- Drives the input shaft of a robot's wrist reducer by a toothed belt. Datum: the shaft's end face; depths inward.
- Shaft: 17 mm, with four M3 threads on a 10 mm circle in its end.
- Two bearings on the shaft, then a ground spacer, 17 × 20 × 1.5, whose outer face lies 1.4 deep. The pulley has to clamp spacer and inner rings against the shaft's shoulder.
- Round the bearings: a fixed nose, 32 mm across, from 1.9 to 9.9 deep, where a wide flange begins.
- Belt: HTD 5M, 9 wide, its middle 3.4 deep. The driving pulley has 28 teeth and side flanges; the ratio is 1 to 1.
- Outside: a cover 7 mm beyond the shaft's end.
- Torque 1.9 N m at peak, up to 4,500 rpm.
- 800 a year.

Belt and bearings need the same length of shaft, so the pulley is a cup that turns round the fixed nose. Its bore of 33.5 mm leaves 0.75 mm of air all round. Under the tooth grooves 2.8 mm of wall remains.

The 28 teeth are 11.3 mm wide for the 9 mm belt. The cup has no flanges, since the driving pulley guides the belt, and an endless belt slips on easily.

A 2 mm web closes the cup. It has to stay off the shaft's end, so that its four M3 screws clamp the spacer and the inner rings. A gap of 0.1 mm would be too little: each inner ring may be 0.12 mm under its 5 mm of width, and with two such rings the web would land on the shaft 0.14 mm before it clamps them. So the 17 mm bore goes 1.8 mm deep, which leaves a gap of 0.4 mm, and still 0.16 mm with the thinnest rings. At 1 kN a screw and a friction of 0.15, the clamped rings then hold 600 N × 9.2 mm = 5.5 N m, against 1.9. Aluminium keeps the inertia low at 4,500 rpm. The part is turned, then grooved on the mill and anodised.

The model, in CadQuery:

```python
"""Bend pulley. z = 0 is the cup's open rim, 8.9 deep from the shaft's end face; z runs outward along the shaft."""

import math
import cadquery as cq

LEAD_IN = 0.5
J5_Y = 33
BELT_PITCH = 5
PULLEY_TEETH = 28
PULLEY_W = 11.3
GROOVE_R, GROOVE_H, GROOVE_FLARE, GROOVE_TIP = 1.6, 2.2, 6, 0.5  # ISO 13050 H5M
PITCH_R = PULLEY_TEETH * BELT_PITCH / (2 * math.pi)
PULLEY_D = round(2 * PITCH_R - 1.14, 2)
WAVE_J5_LENGTH = 24
INPUT_BEARING_BORE, INPUT_BEARING_WIDTH = 17, 5
M3_CLEARANCE = 3.4


def groove_side():
    """One side of the groove on +x: root, end of the root's arc, end of the flank, middle and end of the tip's arc."""
    flare = math.radians(GROOVE_FLARE)
    root = cq.Vector(PULLEY_D / 2 - GROOVE_H + GROOVE_R, 0, 0)
    along = cq.Vector(math.cos(flare), math.sin(flare), 0)
    across = cq.Vector(-math.sin(flare), math.cos(flare), 0)
    start = root + across * (GROOVE_R + GROOVE_TIP)
    tip = start + along * (math.sqrt((PULLEY_D / 2 - GROOVE_TIP) ** 2 - start.dot(across) ** 2) - start.dot(along))
    outward = tip.normalized()
    points = [
        root - cq.Vector(GROOVE_R, 0, 0),
        root + across * GROOVE_R,
        tip - across * GROOVE_TIP,
        tip + (outward - across).normalized() * GROOVE_TIP,
        tip + outward * GROOVE_TIP,
    ]
    return [(p.x, p.y) for p in points]


def belt_groove(height):
    a, b, c, m, d = groove_side()
    return (
        cq.Workplane("XY")
        .moveTo(b[0], -b[1])
        .threePointArc(a, b)
        .lineTo(*c)
        .threePointArc(m, d)
        .lineTo(d[0] + 1, d[1])
        .lineTo(d[0] + 1, -d[1])
        .lineTo(d[0], -d[1])
        .threePointArc((m[0], -m[1]), (c[0], -c[1]))
        .close()
        .extrude(height)
    )


J5_BACK_Y = J5_Y + WAVE_J5_LENGTH
J5_PULLEY_Y = 62
RETAINER_T = 1
SPACER_T = 1.5
J5_BEARINGS_Y = J5_BACK_Y + RETAINER_T
J5_LIP_Y = J5_BEARINGS_Y + 2 * INPUT_BEARING_WIDTH
J5_HUB_Y = J5_LIP_Y + SPACER_T + 1.8  # keeps the web 0.4 off the shaft's end: two inner rings may be 0.24 under width

outer_r, cup_r, hub_r = PULLEY_D / 2, 33.5 / 2, INPUT_BEARING_BORE / 2
cup_z = J5_LIP_Y + SPACER_T - J5_PULLEY_Y
hub_z = J5_HUB_Y - J5_PULLEY_Y

pulley = (
    cq.Workplane("XZ")
    .polyline([
        (outer_r - LEAD_IN, 0),
        (outer_r, LEAD_IN),
        (outer_r, PULLEY_W - LEAD_IN),
        (outer_r - LEAD_IN, PULLEY_W),
        (0, PULLEY_W),
        (0, hub_z),
        (hub_r, hub_z),
        (hub_r, cup_z + LEAD_IN),
        (hub_r + LEAD_IN, cup_z),
        (cup_r, cup_z),
        (cup_r, LEAD_IN),
        (cup_r + LEAD_IN, 0),
    ])
    .close()
    .revolve(360, (0, 0, 0), (0, 1, 0))
)

groove = belt_groove(PULLEY_W)
for k in range(PULLEY_TEETH):
    pulley = pulley.cut(groove.rotate((0, 0, 0), (0, 0, 1), (k + 0.5) * 360 / PULLEY_TEETH))

screw_holes = (
    cq.Workplane("XY", origin=(0, 0, hub_z))
    .polarArray(10 / 2, 45, 360, 4)
    .circle(M3_CLEARANCE / 2)
    .extrude(PULLEY_W - hub_z)
)

result = pulley.cut(screw_holes)
```
